A pocket compass needs a cover that carries its sighting mirror. Datum: hinge axis, lid shut; x forward, z up; mm.

- Plate: top at z = −4.5, end at x = −2.7. Three lugs, R2.5 and 6.8 wide, at y = 0 and ±13.8; the middle one adjoins a post, 4 wide, up to x = 4.9, z = 2.6.
- Two Ø1.8 pins fill y = ±0.5 to ±22.5; their knurled heads, Ø2.7, run on to ±25.5.
- An O-ring, Ø5.4 × 1.8, lies outside each outer lug, to be squeezed to 1.4.
- Dial: Ø55, centred at x = 32.8, top at z = 3.5.
- Mirror: 65.5 × 53.4 × 1, from x = 6.5 to 72.
- Latch opening in the plate: x = 73.6 to 78.6, 8.9 wide at its near edge, which has a 45° underside from z = −6 to −7.
- Glowing sight mark, 2.2 × 1.6 × 0.5.

Opened 180°, it stops on the plate's end, with its back 10 below the axis. Loads: 80 N on top when shut; 20 N at the tip when open. A thumb opens it with at most 12 N. 50,000 a year, −20 to +50 °C.

The roof must not bend more than the glass can follow, so I use 30% glass-filled nylon and make it 3.3 mm thick, 3 behind the mirror's shallow seat. Side walls are 2 mm. It is one injection moulding, with side cores for the hinge bore.

The hook is part of the moulding: an arm 1 mm thick and 8 wide that hangs from the roof. It bites 0.8 mm under the ramp. Bent about 13.5 mm from its root, it strains 1.5 × 1 × 0.8 / 13.5² = 0.7%. A 45° face lets it cam free as the tab is lifted. A window in the roof lets the mould form the barb. Two rests beside it carry the front edge on the plate.

The bore is 1.8, snug on the pins. Each O-ring pocket has three flats that hold the ring on the axis until its pin arrives. The tab ends in a V notch for aiming. The back wall leans 1° to meet the plate's end flat.

The part in CadQuery (millimetres):

```python
"""Lid, drawn shut. Heights count from the hinge axis, but x counts from the dial's centre, 32.8 in front of that axis.

HINGE_Z and RAMP_Z count from the plate's underside.
"""

import cadquery as cq
from math import radians, sqrt, tan

DRAFT = 1
LEAN = tan(radians(DRAFT))
SHUT_OFF = 3  # draft of an opening's edge, where the mould's halves shut on each other
SHUT_LEAN = tan(radians(SHUT_OFF))
PLAY = 0.3
END_PLAY = 0.4
WIDTH, END_R = 64, 60
PLATE_BACK = -35.5
PLATE_T = 5
WINDOW_X = 43.3
WINDOW_L = 5
RAMP_Z = 3.5  # top of the 45 degree ramp that the catch holds under
MARK_W = 1.6
MARK_T = 0.5
FOOT_PROUD = 0.5
HINGE_X, KNUCKLE_R = -32.8, 4
LUGS = 3
LUG_W = 6.8
LUG_PITCH = 13.8
HINGE_Z = 9.5
PIN_D = 1.8
PIN_L = 22
PIN_GAP = 1
PIN_SEAT = 2.5
BRAKE_CORD, BRAKE_GAP = 1.8, 1.4  # ISO 3601 O-rings 1.8 x 1.8, 80 Shore, dry, squeezed 22% against the outer lugs
BRAKE_Y, BRAKE_D = LUG_PITCH + (LUG_W + BRAKE_GAP) / 2, PIN_D + 2 * BRAKE_CORD
BRAKE_PINCH, BRAKE_CORNER = 0.1, 1.2
LID_BACK, LID_FRONT, LID_CORNERS, LUG_SLOT_END = -37, 44.5, (12, 12), -27.7
LID_H = HINGE_Z + FOOT_PROUD  # opened flat, the lid lies level with the plate's feet, which stand FOOT_PROUD below its underside
LID_WALL, BACK_WALL, LID_EDGE_R = 2, 2.3, 3
ROOF_T = 3.3
ROOF = LID_H - ROOF_T
SHOULDER_X = 2 * HINGE_X - PLATE_BACK - HINGE_Z * LEAN
TAB_ROOT, TAB_TIP, TAB_ROOT_W, TAB_TIP_W = 43.5, 48, 20.5, 10
TAB_INSET, REST_INSET, SIGHT_NOTCH = 5, 0.5, 1.2
SIGHT_MARK_X, SIGHT_MARK_L = 45, 2.2
CATCH_W, CATCH_T = 8, 1
CATCH_BARB, CATCH_GAP, CATCH_LEAD = 1, 0.2, 1.7  # it bites 0.8 under the ramp
CATCH_SLIT = 1.3
CATCH_RELIEF = 1.3
CATCH_X, CATCH_HOLD = WINDOW_X - WINDOW_L / 2 + CATCH_GAP, RAMP_Z + CATCH_GAP - HINGE_Z
MIRROR_BACK, MIRROR_INSET = -26.3, 5.3
MIRROR_T, MIRROR_SUNK = 1, 0.3


def side_view(points):
    """A polygon in the XZ plane, extruded across the whole lid."""
    return cq.Workplane("XZ", origin=(0, WIDTH, 0)).polyline(points).close().extrude(2 * WIDTH)


def downward(x, z):
    """A workplane that faces down."""
    return cq.Workplane(cq.Plane((x, 0, z), (1, 0, 0), (0, 0, -1)))


def outline(back, front, corners, inset=0):
    """Plan of lid and mirror: straight sides and back, arched front, round corners."""
    y, radius = WIDTH / 2 - inset, END_R - inset
    x = front - END_R + sqrt(radius**2 - y**2)
    return (
        cq.Sketch()
        .segment((back, -y), (x, -y))
        .arc((x, -y), (front - inset, 0), (x, y))
        .segment((x, y), (back, y))
        .segment((back, y), (back, -y))
        .assemble()
        .vertices(">X").fillet(corners[1] - inset).reset()
        .vertices("<X").fillet(corners[0] - inset).reset()
    )


def mirror_outline(play):
    return outline(MIRROR_BACK - play, LID_FRONT, (MIRROR_INSET + MIRROR_T, LID_CORNERS[1]), MIRROR_INSET - play)


def lid_hollow():
    """The room inside the lid, whose back leans where the lugs' slots open into it, and the gap in the front wall under the tab."""
    back = SHOULDER_X + BACK_WALL
    hollow = (
        cq.Workplane()
        .placeSketch(outline(LID_BACK + LID_WALL, LID_FRONT, LID_CORNERS, LID_WALL))
        .extrude(ROOF, taper=DRAFT)
        .intersect(side_view([(back, 0), (LID_FRONT, 0), (LID_FRONT, ROOF), (back + ROOF * SHUT_LEAN, ROOF)]))
    )
    hollow = hollow.faces("<X").edges("<Y or >Y").fillet(LID_WALL)
    hollow = hollow.faces(">Z").edges().fillet(LID_EDGE_R - LID_WALL)
    gap = downward(LID_FRONT, ROOF).rect(2 * TAB_INSET, TAB_ROOT_W + PLAY).extrude(ROOF, taper=-SHUT_OFF)
    return hollow.union(gap)


def catch_relief():
    """The opening in the lid's roof over the barb."""
    height = HINGE_Z + LID_H
    flare = 2 * height * SHUT_LEAN
    return (
        downward(CATCH_X - CATCH_RELIEF / 2, CATCH_HOLD + height)
        .rect(CATCH_RELIEF + flare, CATCH_W + flare)
        .extrude(height, taper=SHUT_OFF)
    )


def brake_pockets():
    """Three flats hold each O-ring on the hinge's axis until its pin is in; the corners take the squeezed rubber."""
    return (
        cq.Workplane(origin=(HINGE_X, BRAKE_Y, -BRAKE_D / 2))
        .box(BRAKE_D - BRAKE_PINCH, BRAKE_GAP, 2 * BRAKE_D)
        .edges("|Y").fillet(BRAKE_CORNER)
        .mirror("XZ", union=True)
    )


half = cq.Workplane().placeSketch(outline(LID_BACK, LID_FRONT, LID_CORNERS)).extrude(LID_H, taper=DRAFT)
lid = half.faces(">Z").edges().fillet(LID_EDGE_R).union(half.mirror("XY"))

# Side view: the knuckles, and the shoulder that stops the open lid; slots for the lugs
knuckles = cq.Workplane("XZ", origin=(HINGE_X, WIDTH, 0)).circle(KNUCKLE_R).extrude(2 * WIDTH)
lid = lid.intersect(
    side_view([(SHOULDER_X, 0), (TAB_TIP, 0), (TAB_TIP, LID_H), (SHOULDER_X + LID_H * LEAN, LID_H)]).union(knuckles)
)
slot_flare = 2 * LID_H * LEAN
slots = (
    downward(HINGE_X, LID_H)
    .rarray(1, LUG_PITCH, 1, LUGS)
    .rect(2 * (LUG_SLOT_END - HINGE_X) + slot_flare, LUG_W + 2 * PLAY + slot_flare)
    .extrude(LID_H, taper=DRAFT)
)
lid = lid.cut(slots).cut(slots.mirror("XY"))

# Thumb tab with the V sight
tab = (
    cq.Workplane(origin=(0, 0, ROOF))
    .polyline([(LID_FRONT - TAB_INSET, 0), (TAB_TIP - SIGHT_NOTCH, 0), (TAB_TIP, SIGHT_NOTCH), (TAB_TIP, TAB_TIP_W / 2),
               (TAB_ROOT, TAB_ROOT_W / 2), (LID_FRONT - TAB_INSET, TAB_ROOT_W / 2)])
    .close()
    .extrude(ROOF_T)
    .edges("|Z").edges(">X").edges(">Y").fillet(LID_EDGE_R)
    .mirror("XZ", union=True)
)
lid = lid.union(tab).cut(lid_hollow())

# Beside the catch the front wall runs down to the plate as two rests
rests = (
    cq.Sketch()
    .push([(LID_FRONT - END_R, 0)])
    .circle(END_R - REST_INSET)
    .circle(END_R - REST_INSET - LID_WALL, mode="s")
    .reset()
    .push([(LID_FRONT, 0)])
    .rect(2 * TAB_INSET, TAB_ROOT_W + LID_WALL, mode="i")
    .rect(2 * TAB_INSET, CATCH_W + 2 * CATCH_SLIT, mode="s")
    .reset()
)
lid = lid.union(downward(0, ROOF).placeSketch(rests).extrude(HINGE_Z + ROOF - PLATE_T, taper=DRAFT))

# Catch: 30 degree lead-in, 45 degree holding face
end, lean = CATCH_HOLD - CATCH_BARB - CATCH_LEAD, (ROOF - CATCH_HOLD) * SHUT_LEAN
catch = (
    side_view([(CATCH_X, end), (CATCH_X + CATCH_T, end), (CATCH_X + CATCH_T + lean, ROOF), (CATCH_X + lean, ROOF),
               (CATCH_X, CATCH_HOLD), (CATCH_X - CATCH_BARB, CATCH_HOLD - CATCH_BARB)])
    .faces("<Z").edges(">X").fillet(0.5)
)
catch_sides = (
    cq.Workplane(origin=(CATCH_X, 0, end))
    .rect(CATCH_W, CATCH_W - 2 * (CATCH_HOLD - end) * LEAN)
    .extrude(ROOF - end, taper=-DRAFT)
)
lid = lid.union(catch.intersect(catch_sides)).cut(catch_relief())

# Seats for mirror and sight mark
lid = lid.cut(cq.Workplane(origin=(0, 0, ROOF)).placeSketch(mirror_outline(PLAY)).extrude(MIRROR_SUNK))
lid = lid.cut(
    cq.Workplane(origin=(SIGHT_MARK_X, 0, ROOF)).slot2D(SIGHT_MARK_L + END_PLAY, MARK_W + END_PLAY).extrude(MARK_T)
)

# Hinge bore, snug on the pins at both sides of every lug, with a seat for each head and a pocket for each O-ring
bore = cq.Workplane("XZ", origin=(HINGE_X, WIDTH / 2, 0)).circle(PIN_D / 2).extrude(WIDTH)
seat = (
    cq.Workplane("XZ", origin=(HINGE_X, WIDTH / 2, 0))
    .circle(PIN_SEAT / 2)
    .extrude((WIDTH - PIN_GAP) / 2 - PIN_L)
)
lid = lid.cut(bore).cut(seat).cut(seat.mirror("XZ")).cut(brake_pockets())

result = lid
```
